A pair of these blocks carries the head of a toy rabbit in front of its battery box, tilted back by 45 degrees. Datum: the corner where the level and the slanted centre lines meet; x rearward, z up.

- Box underside at z 5, with 4.4 mm sockets, 3.6 mm deep, every 7 mm from x 20 rearward; its front edge, at x 7.4, is notched to clear a stud at x 6.
- A gear case lies below, its top at z -5.2.
- The slanted line falls forward at 45 degrees. On its upper side, 5 mm off, sit a face plate with holes at 20 and 34 mm from the corner, and a brow bar with a hole at 6 mm.
- Sideways room: 7 mm, beside a side plate.
- The head weighs about 30 g, shared by two blocks, some 64 mm ahead of the rearmost box stud.
- It also has to accept other blocks of the set: 4.4 mm holes on a 7 mm pitch.
- 40,000 a year.

Head and box meet at a fixed angle, so one bent block replaces a hinge or an adapter. Its arms stand at 135 degrees, and each has five holes, the first 6 mm from the corner.

Studs stand at 6, 20 and 34 mm on the outer side of each arm. On the slanted arm one takes the brow and two take the face. On the level arm two grip the box, and the first stands in the notch of the box's front edge. The head's 0.15 N per block pulls the front gripping stud with about 0.15 × 64 / 14 = 0.7 N, far less than the several newtons that a press-fit stud holds.

The arms are 10 mm deep, which leaves 0.2 mm over the gear case, and 7 mm thick, the full width available. A solid piece of that size would sink. The block is therefore a 1 mm rim round a 1.2 mm web, with a tube for every hole, moulded in ABS and parted at mid thickness. A further stud stands on the level arm's end.

CAD program (FreeCAD, mm):

```python
"""Neck block. Two arms at 135 degrees, with the knee at the origin.

Here x is rearward, y is up (z in the places listed above), and z runs across the thickness from its middle.
"""

import FreeCAD as App
import Part
from FreeCAD import Vector
from math import cos, radians, sin, tan

PITCH = 7
THICK = 7
EDGE = 5  # from the last hole to the edge
HOLE = 4.4
TUBE = 6.7
RIM = 1
WEB = 1.2
TIE, TIE_SUNK = 2, 0.9  # ribs, sunk under the face, fill the slits between the tubes
STUD, STUD_LONG, STUD_FLATS = 4.42, 3.5, 3.4  # 0.02 tight over a hole's land, 5 to 12 N a stud; core pins are lapped to this grip
STUD_POCKET = (2, 1.7, 1.1)  # long, wide, deep
LEAD_IN, LAND = 0.2, 0.8  # a hole is straight over its land, and drafted from there to its mouth
DRAFT, BORE_DRAFT = 1, 0.6
NECK_BEND, NECK_FIRST, NECK_HOLES = 45, 6, 5  # the first hole of each arm is measured from the knee
X, Z = Vector(1, 0, 0), Vector(0, 0, 1)


def polar(radius, angle, centre=(0, 0)):
    return centre[0] + radius * cos(radians(angle)), centre[1] + radius * sin(radians(angle))


def lean(height, angle=DRAFT):
    return height * tan(radians(angle))


def placed(shape, at, angle=0):
    """A copy of the shape, turned about z and moved to a point."""
    return shape.transformed(App.Placement(Vector(at[0], at[1], 0), App.Rotation(Z, angle)).toMatrix())


def centred_box(long, wide, high, centre=Vector(0, 0, 0)):
    return Part.makeBox(long, wide, high, centre - Vector(long / 2, wide / 2, high / 2))


def stud():
    """An edge stud along +x, with two flats and a pocket in each."""
    r, neck = STUD / 2, STUD_LONG - LEAD_IN
    part = Part.makeCylinder(r, neck + 0.3, Vector(-0.3, 0, 0), X)
    part = part.fuse(Part.makeCone(r, r - LEAD_IN, LEAD_IN, Vector(neck, 0, 0), X))
    part = part.common(centred_box(4 * STUD_LONG, 2 * STUD, STUD_FLATS))
    long, wide, deep = STUD_POCKET
    for side in (1, -1):
        part = part.cut(centred_box(long, wide, 2 * deep, Vector(0.2 + long / 2, 0, side * STUD_FLATS / 2)))
    return part


def bore(diameter, height, land=LAND):
    """A hole from z = 0 up to a face: a straight land, a drafted length and a lead-in."""
    r, neck = diameter / 2, height - LEAD_IN
    wide = r + lean(neck - land, BORE_DRAFT)
    part = Part.makeCylinder(r, land)
    return part.fuse([
        Part.makeCone(r, wide, neck - land, Vector(0, 0, land)),
        Part.makeCone(wide, r + LEAD_IN, LEAD_IN, Vector(0, 0, neck)),
    ])


def tube(diameter, height, draft):
    """A drafted boss that stands on z = 0 and has that diameter at its tip."""
    return Part.makeCone(diameter / 2 + lean(height, draft), diameter / 2, height)


def outline(half, long, z=0):
    """The closed wire of a band at height z."""
    points = [Vector(x, y, z) for x, y in band(half, long)]
    return Part.makePolygon(points + points[:1])


def drafted(half, long, z, height, draft):
    """A band extruded up from z, narrowing with a positive draft."""
    inset = lean(height, draft)
    return Part.makeLoft([outline(half, long, z), outline(half - inset, long - inset, z + height)], True, True)


def block(long, holes, ties, studs):
    """A rim round a middle web, a tube for each hole, ribs between the tubes, and studs on the edge."""
    inset = RIM + lean(THICK)
    half = drafted(EDGE, long, 0, THICK / 2, DRAFT)
    half = half.cut(drafted(EDGE - inset, long - inset, WEB / 2, THICK / 2, -DRAFT))
    half = half.fuse(ties).removeSplitter()
    boss = tube(TUBE, THICK / 2, 1.5 * DRAFT)
    half = half.fuse([placed(boss, at) for at in holes]).removeSplitter()
    hole = bore(HOLE, THICK / 2)
    half = half.cut([placed(hole, at) for at in holes])
    part = half.fuse(half.mirror(Vector(0, 0, 0), Z)).removeSplitter()
    peg = stud()
    return part.fuse([placed(peg, at, angle) for at, angle in studs]).removeSplitter()


NECK_STEPS = [NECK_FIRST + k * PITCH for k in range(NECK_HOLES)]
NECK_LONG = NECK_STEPS[-1] + EDGE

down = 180 + NECK_BEND  # the level arm is as long as the slanted one


def band(half, long):
    mitre = half * tan(radians(NECK_BEND / 2))
    end = polar(long, down)
    return [(long, -half), (long, half), (-mitre, half), polar(half, down - 90, end), polar(half, down + 90, end), (mitre, -half)]


holes = [polar(step, way) for way in (0, down) for step in NECK_STEPS]
tie_high = THICK / 2 - TIE_SUNK
ties = [Part.Face(outline(TIE / 2, NECK_LONG - RIM / 2)).extrude(Vector(0, 0, tie_high))]
cross = centred_box(TIE, 2 * EDGE - RIM, tie_high, Vector(0, 0, tie_high / 2))
ties += [placed(cross, polar(step, way), way) for way in (0, down) for step in NECK_STEPS]
studs = [(polar(EDGE, out, polar(step, way)), out) for way, out in ((0, 90), (down, down - 90)) for step in NECK_STEPS[::2]]

result = block(NECK_LONG, holes, ties, studs + [((NECK_LONG, 0), 0)])
Part.show(result)
```
